We need a seal between a plastic encoder cover and the flat aluminium face that it is screwed to, good for water jets at up to about 80 °C.

The cover has a recess for it, 1.0 mm deep, all round its mouth. Measured from the shaft axis, the mouth is a circle of radius 25.3, with a flat top at 26 above the axis. Tangents that leave the circle at 50° above the horizontal, on both sides, run up to that flat; the two corners there have a radius of 2. The recess reaches 2.6 mm outward from this edge. Four M3 screws in 3.4 mm holes close the joint metal to plastic. They stand at (-16.2, 26.7) and its quarter turns, outside the seal. The aluminium face also has open pockets for the heads of four other screws, at (16.2, 26.7) and its quarter turns; toward the seal, each pocket ends in an arc of radius 3.4 about its screw. The cover may be opened for service. Yearly need: 100,000.

Four small screws on a plastic foot can't press a solid rubber sheet evenly, so the seal has to be soft. Closed-cell silicone sponge takes 80 °C, holds no water and recovers when the cover is opened.

The sponge is 1.5 mm thick. In the 1.0 mm recess it is squeezed by a third, and the recess, not the screws' torque, sets that.

The inner edge follows the mouth. The band is 2.5 mm wide all round, which leaves 0.1 mm to the recess's outer wall. It passes at least 1.3 mm inside the screw holes, so it needs no holes of its own, and water that gets in along a screw is still outside the seal. The head pocket at (16.2, 26.7) cuts 0.3 mm under the band's outer edge, and the other three just miss it. That leaves 2.2 mm of sponge on the metal at the narrowest place, and the ring of contact is unbroken. A flat ring of one thickness is cut from sheet on a steel-rule die.

The model, in build123d:

```python
"""Cover gasket."""

import math
from build123d import *

DRUM_D = 54.6
COVER_WALL = 2
DRUM_BORE = DRUM_D - 2 * COVER_WALL
CEILING_Y, CEILING_FROM = 26, 50  # it leaves the round wall at this angle
GASKET_T = 1.5
COVER_GASKET_W = 2.5


def polar(radius, angle):
    return radius * math.cos(math.radians(angle)), radius * math.sin(math.radians(angle))


def lean(height, angle):
    return height * math.tan(math.radians(angle))


def cover_mouth(by=0.0):
    """The outline of the room in the cover: round, with a flat ceiling at the top."""
    with BuildSketch() as outline:
        r, ceiling = DRUM_BORE / 2 + by, CEILING_Y + by
        x, y = polar(r, CEILING_FROM)
        corner = x - lean(ceiling - y, CEILING_FROM)
        Circle(r)
        Polygon((0, 0), (x, y), (corner, ceiling), (-corner, ceiling), (-x, y), align=None)
        fillet(outline.vertices().group_by(Axis.Y)[-1], 2 + by)
    return outline.sketch


with BuildPart() as part:
    extrude(cover_mouth(COVER_GASKET_W), amount=GASKET_T)
    extrude(cover_mouth(), amount=GASKET_T, mode=Mode.SUBTRACT)

result = part.part
```
